Outer side wall of a walking robot's left thigh, 200 a year. Datum: where the hip pitch axis crosses the middle plane between the thigh's two side walls; x outward, y back, z up, mm.
- Knee drive: 112 across, axis y 0, z −125. Mounting face at x 29, facing inward; pilot 90 × 10, eight M5 on 101. Its crank turns inside x 18.
- Knee stub at z −285: flange 40 × 3, pilot 19, four M3 on 30.
- Hip bearing 6805 (37 × 7) on the datum axis. The hip's cheek passes at x 46.
- Cross pieces end at x 38, with M5 threads at (y, z): (−21, −58), (5, −193), (40, −38), (40, −54), (40, −70), (−41, −213), (−41, −193), (−29, −203).
- Cover screws, 2.9: (−34, −70), (−46, −178), (48, 10), (53, −64). Plug saddle at x 36.5, two M3: (42, −5), (42, −15).
- Jig that sets the knee's zero: a 4.2 hole for its pin at (−14, −251).
- The folded calf, radius 33, stops at (75, −155), reaching x 28.5; its crank, radius 18, reaches 35.5. Below that round the calf has a waist, hollowed to radius 20 about (22, −163).
- Loads: 280 N m from the drive, 10 kN from its link.

The drive's face lies 9 deeper than the ends of the cross pieces, so a flat plate won't do. I mill a 7 mm plate with a cup in one piece, from 7075-T6, from both faces.

- The cup's floor is 10 thick, the full length of the drive's pilot. The link's 10 kN presses there with 10,000 / (90 × 9.5) = 12 MPa.
- The floor ends at x 19, 1 clear of the crank.
- The folded calf needs a bite out of the cup, which comes within 47 of the drive's axis. The M5 holes lie at 50.5, so their circle is turned until the bite falls between two of them.
- A second bite, radius 27, clears the calf's waist. These two alone would leave a point between them, at (42, −162), that reaches 0.04 into the fully folded calf.
- A third bite, radius 31.8 about (73, −159), takes that point off, so the cup clears the calf by at least 0.6 all round. Widening the second bite until it did the same would run it into an M5 hole; the third leaves 1.0 beside that screw's counterbore.
- A boss 7 high at the knee gives the stub's pilot and M3 threads 11 of length.
- The hip bearing is pressed in from outside against a lip 1.5 thick.
- The cross pieces' screws are countersunk, so no head stands proud of the outer face. The hip's cheek passes 1 from that face.

CAD program (build123d, mm):

```python
"""Left outer thigh."""

import math
from dataclasses import dataclass, replace
from functools import cache
from build123d import *

X, Y, Z = Vector(1, 0, 0), Vector(0, 1, 0), Vector(0, 0, 1)
PLANES = {"x": (Plane.YZ, X), "y": (Plane.XZ, Y), "z": (Plane.XY, Z)}
ADD = Mode.ADD
CUT = Mode.SUBTRACT
THIGH = 285
RANGE = {
    "hip roll": (-18, 38), "hip yaw": (-50, 45), "hip pitch": (-115, 90), "knee": (0, 150),
    "ankle pitch": (-45, 20), "ankle roll": (-15, 15),
    "shoulder pitch": (-180, 90), "shoulder roll": (-20, 120), "arm twist": (-90, 90), "elbow": (-150, 0),
    "forearm twist": (-90, 90), "wrist bend": (-75, 40), "wrist swing": (-40, 40),
    "index": (0, 80), "middle": (0, 80), "ring": (0, 80), "little": (0, 80), "thumb turn": (0, 90), "thumb": (0, 55),
    "neck yaw": (-80, 80), "neck pitch": (-25, 25),
}
LEAD_IN = 0.5  # chamfer on pilots and seats
BEARING_GRIP = 0.012
ZERO_HOLE = 4.2  # for the pin of the jig that sets a joint's zero
PITCH = {2: 0.4, 2.5: 0.45, 3: 0.5, 4: 0.7, 5: 0.8, 6: 1, 8: 1.25, 10: 1.5}
CLEARANCE = {2: 2.4, 2.5: 2.9, 2.9: 3.4, 3: 3.4, 4: 4.5, 5: 5.5, 6: 6.6}
COUNTERBORE = {2: 4.4, 2.5: 5.1, 2.9: 6.5, 3: 6.1, 4: 7.6, 5: 9.1, 6: 10.6}
CAP, SUNK, TAPPING = "ISO4762", "ISO10642", "TAPPING"
BEARINGS = {  # bore, outside, width, outside of the inner ring
    "688": (8, 16, 5, 10.6), "6800": (10, 19, 5, 12.9), "6802": (15, 24, 5, 17.9),
    "6804": (20, 32, 7, 23.8), "6805": (25, 37, 7, 28.8),
}
HUB_PROUD, HUB_RECESS = 2.5, 1.5
LIP = 2  # holds the output bearing
SHIELD = 2.5
SHIELD_FLANGE = 2
SHIELD_SPIGOT = 1.5
CAP_DEPTH = 12.5


@dataclass(frozen=True)
class DriveBoard:
    """A round board with a flat toward the sockets."""

    name: str
    d: float
    flat: float
    feed_y: float
    bridge_y: float  # the row of switches
    phase_pads: tuple  # y, pitch, hole
    posts: tuple


NARROW_BOARD = DriveBoard("Drive board", 48, 20.7, 15.5, -11.5, (-21, 4.2, 2), ((-20.5, 0), (20.5, 0)))
WIDE_BOARD = DriveBoard("Wide drive board", 67, 31.5, 26, -15, (-29, 6, 2.4), (*NARROW_BOARD.posts, (-23, -18.5), (23, -18.5)))


@dataclass(frozen=True)
class Module:
    """A rotary drive. Its mounting face lies at z = 0, its output points to +z and its plug to +y."""

    name: str
    d: float
    nose_d: float  # pilot of the case
    nose: float  # also the thickness of the plate that carries it
    hub_d: float
    case_bolts: tuple  # count, thread, circle
    hub_bolts: tuple
    dowel: float
    ratio: int
    output_bearing: tuple = ()  # outside, width, bore
    gear: tuple = ()  # outside, inside, length, sun's shank
    stages: tuple = ()  # from the output: ratio, planets, face width
    motor: tuple = ()  # outside, air gap, rotor bore, length
    rotor_bearing: str = ""
    rim_bolts: tuple = ()  # thread, circle
    cap_circle: float = 0  # the cap has screws of its own
    gear_pin: tuple = (10, 0.3)  # length, and how far it is sunk
    servo_length: float = 0

    @property
    def housing(self):
        return self.gear[2] + SHIELD + self.motor[3] + 1 + SHIELD_SPIGOT

    @property
    def back(self):
        return self.servo_length or self.housing + SHIELD_FLANGE + CAP_DEPTH

    @property
    def board(self):
        return WIDE_BOARD if self.motor[0] > WIDE_BOARD.d else NARROW_BOARD

    @property
    def race(self):
        """Where the back of the output bearing lies."""
        return self.nose - LIP - self.output_bearing[1]

    @property
    def face(self):
        return self.nose + HUB_PROUD

    @property
    def seat(self):
        """Where the face of the driven link lies."""
        return self.face - HUB_RECESS

    @property
    def shield_d(self):
        """The bore of the front shield; the stator stops on the step behind it."""
        return self.motor[0] - 2


LARGE = Module("Large", 112, 90, 10, 60, (8, 5, 101), (6, 6, 46), 5, 36, (86, 13, 60), (90, 75, 26, 10), ((6, 3, 12), (6, 3, 4.5)),
               (98, 74, 64, 22), "6802", (3, 105), 66, (16, 0.3))
SERVO = Module("Servo", 44, 26, 4, 22, (4, 3, 36), (4, 3, 15), 2, 51, servo_length=41)
THIGH_IN, THIGH_OUT, BARREL_R, KNEE_R = 38, 45, 44, 31
KNEE_DRIVE, KNEE_FACE_X = (0, -125), 29
KNEE_BOSS_X, KNEE_BOSS_R, STUB_FLANGE_D, STUB_FLANGE_T, STUB_PILOT_D = 31, 22, 40, 3, 19
GRIP_XS = (30.5, 36.5)
THIGH_POSTS = [(-21, -58), (5, -193)]
TIE_Y, TIE_ZS = 40, (-38, -54, -70)
CALF_R = 33
ANKLE_DRIVES = (-84, -150)
THIGH_FRONT = [(0, 0, BARREL_R), (-50, -47, -19), (41, -128, 100), (150, -200, 201)]  # y, z, radius of the arcs under the guard
PILOT_D = 2.3


def frame(origin=(0, 0, 0), z=Z, y=None):
    """A place whose own z, and own y if given, point along those ways."""
    y = y if y is not None else Y if abs(z.Z) > 0.9 else Z
    return Plane(origin, y.cross(z), z).location


def circle_of(count, d, first=0):
    turns = [math.radians(first + 360 * k / count) for k in range(count)]
    return [(d / 2 * math.cos(t), d / 2 * math.sin(t)) for t in turns]


def belt(arcs):
    """The face inside a taut belt laid anticlockwise round circles (u, v, r); a negative radius presses from outside."""
    runs = []
    for (u0, v0, r0), (u1, v1, r1) in zip(arcs, [*arcs[1:], arcs[0]]):
        heading = math.atan2(v1 - v0, u1 - u0) + math.asin((r0 - r1) / math.hypot(u1 - u0, v1 - v0))
        out = Vector(math.sin(heading), -math.cos(heading))
        runs.append((Vector(u0, v0) + out * r0, Vector(u1, v1) + out * r1, heading))
    edges = []
    for (_, _, r), before, after in zip(arcs, [runs[-1], *runs], runs):
        if (before[1] - after[0]).length > 1e-6:
            edges.append(Edge.make_tangent_arc(before[1], (math.cos(before[2]), math.sin(before[2])), after[0]))
        edges.append(Edge.make_line(*after[:2]))
    return Face(Wire(edges))


def disc(u, v, r):
    return Pos(u, v) * Face(Wire.make_circle(r))


def prism(face, axis, lo, hi):
    """A face drawn in (y, z), (x, z) or (x, y), swept along x, y or z."""
    plane, way = PLANES[axis]
    return Solid.extrude(Pos(way * lo) * plane.location * face, way * (hi - lo))


def slab(faces, axis, lo, hi, mode=ADD):
    """Extrudes one sketch or several between two levels of an axis."""
    add([prism(face, axis, lo, hi) for face in (faces if isinstance(faces, list) else [faces])], mode=mode)


def spun(profile):
    """A solid turned about z from points (diameter, z) or (diameter, z, chamfer)."""
    spots, points = [Vector(p[0] / 2, 0, p[1]) for p in profile], []
    for k, (spot, point) in enumerate(zip(spots, profile)):
        near = (spots[k - 1], spots[(k + 1) % len(spots)])
        points += [spot + (n - spot).normalized() * point[2] for n in near] if len(point) > 2 else [spot]
    return Solid.revolve(Face(Wire.make_polygon(points)), 360, Axis.Z)


def turned(profile, places=(Location(),), mode=ADD):
    """Revolves a profile at each place."""
    solid = spun(profile)
    add([place * solid for place in places], mode=mode)


def drum(d, lo, hi, places=(Location(),), mode=ADD, bore=0):
    turned([(bore, lo), (d, lo), (d, hi), (bore, hi)], places, mode)


def seat(d, depth, places, lead_in=LEAD_IN):
    """A bore with a lead-in, from z = 0 of each place downward."""
    turned([(0, 0), (d + 2 * lead_in, 0), (d, -lead_in), (d, -depth), (0, -depth)], places, CUT)


@dataclass(frozen=True)
class Screws:
    """A set of like screws. Each seat lies in the joint face, its z toward the head; grip is what lies under the head."""

    d: float
    length: float
    grip: float
    seats: list
    kind: str = CAP

    def at(self, place):
        return replace(self, seats=[place * s for s in self.seats])


def screws(d, length, grip, points, way=Z, kind=CAP):
    return Screws(d, length, grip, [frame(p, way) for p in points], kind)


def tapping(points, way, grip=2.5):
    return screws(2.9, 9.5 if grip < 4 else 16, grip, points, way, TAPPING)


def clear_holes(s, room=None):
    """Clearance holes, with counterbores or countersinks that rise by room above the grip."""
    room = s.d + 1 if room is None else room
    hole, wide = CLEARANCE[s.d], math.ceil(22.39 * s.d) / 10 if s.kind == SUNK else COUNTERBORE[s.d]
    cone = (wide - hole) / 2 if s.kind == SUNK else 0
    head = [(wide, s.grip), (wide, s.grip + room)] if room else [(wide, s.grip)] if cone else []
    turned([(0, 0), (hole, 0), (hole, s.grip - cone), *head, (0, s.grip + room)], s.seats, CUT)


def thread_depth(s):
    return math.ceil(2 * (s.length - s.grip + 1.5 * PITCH.get(s.d, 1))) / 2


def tapped_holes(s, through=0):
    """Tapped holes, drilled on past the thread; pilot holes for thread-forming screws."""
    depth = through or thread_depth(s)
    if through or s.kind == TAPPING:
        return drum(PILOT_D if s.kind == TAPPING else s.d, -depth, 0, s.seats, CUT)
    core, floor = s.d - PITCH[s.d], depth + 2 * PITCH[s.d]
    turned([(0, 0), (s.d, 0), (s.d, -depth), (core, -depth), (core, -floor), (0, -floor - 0.18 * core)], s.seats, CUT)


def case_screws(m):
    """From the plate that carries a module into its mounting face."""
    count, d, circle = m.case_bolts
    points = circle_of(count, circle, 180 / count)
    if m is SERVO:
        return screws(d, 8, m.nose - 0.2, points, kind=SUNK)
    return screws(d, {3: 10, 4: 10, 5: 14}[d], m.nose - d - 0.2, points)


def case_seat(m, place, lead_in=True):
    """In a link: the bore for a module's nose, and its screw holes."""
    if lead_in:
        seat(m.nose_d, m.nose, [place * Rot(180, 0, 0)])
    else:
        drum(m.nose_d, 0, m.nose, [place], CUT)
    clear_holes(case_screws(m).at(place))


KNEE_MODULE = frame((KNEE_FACE_X, *KNEE_DRIVE), -X, Z.rotate(Axis.X, 22.5))
TIE_SCREWS = [(TIE_Y, z) for z in TIE_ZS]
BRIDGE_SCREWS = [(-41, -213), (-41, -193), (-29, -203)]
GRIP_AT, GRIP_T = Pos(sum(GRIP_XS) / 2, 0, 0), GRIP_XS[1] - GRIP_XS[0]
SADDLE_SCREWS = screws(3, 10, THIGH_OUT - GRIP_XS[1] - 3.7, [(GRIP_T / 2, 42, z) for z in (-5, -15)], X)
FOLDED_SHIN = Pos(0, 0, -THIGH) * Rot(RANGE["knee"][1], 0, 0)
GUARD_TABS, BACK_TABS = [(-34, -70), (-46, -178)], [(48, 10), (53, -64)]


def post_screws(side, posts=(*THIGH_POSTS, *TIE_SCREWS, *BRIDGE_SCREWS)):
    return screws(5, 16, THIGH_OUT - THIGH_IN - 0.2, [(side * THIGH_IN, y, z) for y, z in posts], X * side, SUNK)


def tab_screws(side, tabs):
    return tapping([(side * THIGH_IN, y, z) for y, z in tabs], X * side, 4.5)


def stub_place(side):
    return frame((side * (THIGH_OUT - STUB_FLANGE_T), 0, -THIGH), X * side)


STUB_SCREWS = screws(3, 10, STUB_FLANGE_T - 0.2, circle_of(4, 30, 45), kind=SUNK)


def thigh_plate(side):
    """What the inner (-1) and the outer (1) plate have in common."""
    inner, outer = side * THIGH_IN, side * THIGH_OUT
    slab(belt([*THIGH_FRONT, (0, -THIGH, KNEE_R), (106, -215, -62), (*KNEE_DRIVE, 61), (34, 12, 21)]), "x", inner, outer)
    slab(disc(0, -THIGH, KNEE_BOSS_R), "x", side * KNEE_BOSS_X, inner)
    drum(STUB_FLANGE_D + 0.4, 0, STUB_FLANGE_T, [stub_place(side)], CUT)
    seat(STUB_PILOT_D, THIGH_OUT, [stub_place(side)])
    tapped_holes(STUB_SCREWS.at(stub_place(side)), through=THIGH_OUT - STUB_FLANGE_T - KNEE_BOSS_X)
    slab(disc(-14, 34 - THIGH, ZERO_HOLE / 2), "x", inner, outer, CUT)
    clear_holes(post_screws(side))
    clear_holes(tab_screws(side, GUARD_TABS + BACK_TABS))


@cache
def make_left_outer_thigh():
    """The knee module sits in its cup."""
    _, d, width, _ = BEARINGS["6805"]
    with BuildPart() as part:
        thigh_plate(1)
        slab(disc(*KNEE_DRIVE, LARGE.d / 2 + 2.5), "x", KNEE_FACE_X - LARGE.nose, THIGH_IN)
        slab(disc(*KNEE_DRIVE, LARGE.d / 2 + 0.25), "x", KNEE_FACE_X, THIGH_OUT, CUT)
        for z, r in ((ANKLE_DRIVES[1], CALF_R + 0.6), (sum(ANKLE_DRIVES) / 2, 27), (ANKLE_DRIVES[1] + 4, CALF_R - 1.2)):  # the calf folds in here; the last takes off the point between the two
            _, y, z = (FOLDED_SHIN * Pos(0, 0, z)).position
            slab(disc(y, z, r), "x", 0, THIGH_IN, CUT)
        case_seat(LARGE, KNEE_MODULE)
        slab(belt([(0, 0, d / 2 + 4), (36, -10, 12)]), "x", GRIP_XS[1], THIGH_IN)
        clear_holes(SADDLE_SCREWS.at(GRIP_AT))
        seat(d - BEARING_GRIP, width, [frame((THIGH_OUT, 0, 0), X)])
        slab(disc(0, 0, d / 2 - 1.5), "x", GRIP_XS[1], THIGH_OUT, CUT)
    return part.part


result = make_left_outer_thigh()
```
